Forty-two magnets turn round the stator of a gimbal motor. This part holds them and closes their magnetic circuit. Depths run back from the shoulder of the aluminium bell that carries it.

- Bell: 104.14 mm register, solid to 2.2 mm depth; from there to 3.7 mm it has fingers between the magnets.
- Magnets: 25 mm long, 6 mm wide and 1.6 mm thick, from 2.2 to 27.2 mm. Their outer faces lie on 104.14 mm. They are bonded, and so is the joint to the bell; each needs 0.06 mm on the diameter for adhesive.
- Each magnet sends about 0.15 mWb outward, which returns through its two neighbours.
- Fixed housing: 109 mm bore; floor at 28.2 mm.
- Torque: 8.5 N m at peak. Speed: 330 rpm.
- Dry air, -10 to 80 °C.

One per motor, 800 a year.

The flux decides the wall. Half of each magnet's 0.15 mWb passes along the ring to either side: 0.075 mWb / (1.8 × 25 mm²) = 1.7 T. Mild steel carries that; a 1.2 mm wall would have to carry 2.5 T and would saturate.

With a 104.2 mm bore, the 1.8 mm wall gives 107.8 mm outside. That leaves 0.6 mm to the housing. The length is 27.4 mm, so the ring covers the magnets to their ends and stays 0.8 mm off the floor.

It is turned from S235 tube, which wastes far less steel than bar. Both diameters are cut in one chucking, because a thin ring that is gripped again goes out of round and the air gap with it. Zinc plating keeps off rust.

The ring's 0.3 mm bore chamfer leaves 1.9 mm of the bell's solid register to bond. At peak this bond carries 163 N over about 620 mm², or 0.26 MPa, so adhesive is enough. All edges are lightly chamfered.

CAD program (CadQuery, mm):

```python
"""Rotor ring. The bell's shoulder is at z = 34.7, and depths run from it toward -Z."""

import cadquery as cq

EDGE = 0.2
STATOR_D = 100
STACK_Z = 7.5
AIR_GAP = 0.5
MAGNET_T = 1.6
RING_T = 1.8  # the steel behind the magnets carries their flux below saturation
RING_BORE = STATOR_D + 2 * (AIR_GAP + MAGNET_T)
RING_D, RING_END = RING_BORE + 2 * RING_T, STACK_Z - 0.2
BELL_BACK = 34.7

ring = (
    cq.Workplane("XY", origin=(0, 0, RING_END))
    .circle(RING_D / 2)
    .circle(RING_BORE / 2)
    .extrude(BELL_BACK - RING_END)
    .faces("|Z")
    .edges(cq.selectors.RadiusNthSelector(0))
    .chamfer(0.3)
    .faces("|Z")
    .edges(cq.selectors.RadiusNthSelector(-1))
    .chamfer(EDGE)
)

result = ring
```
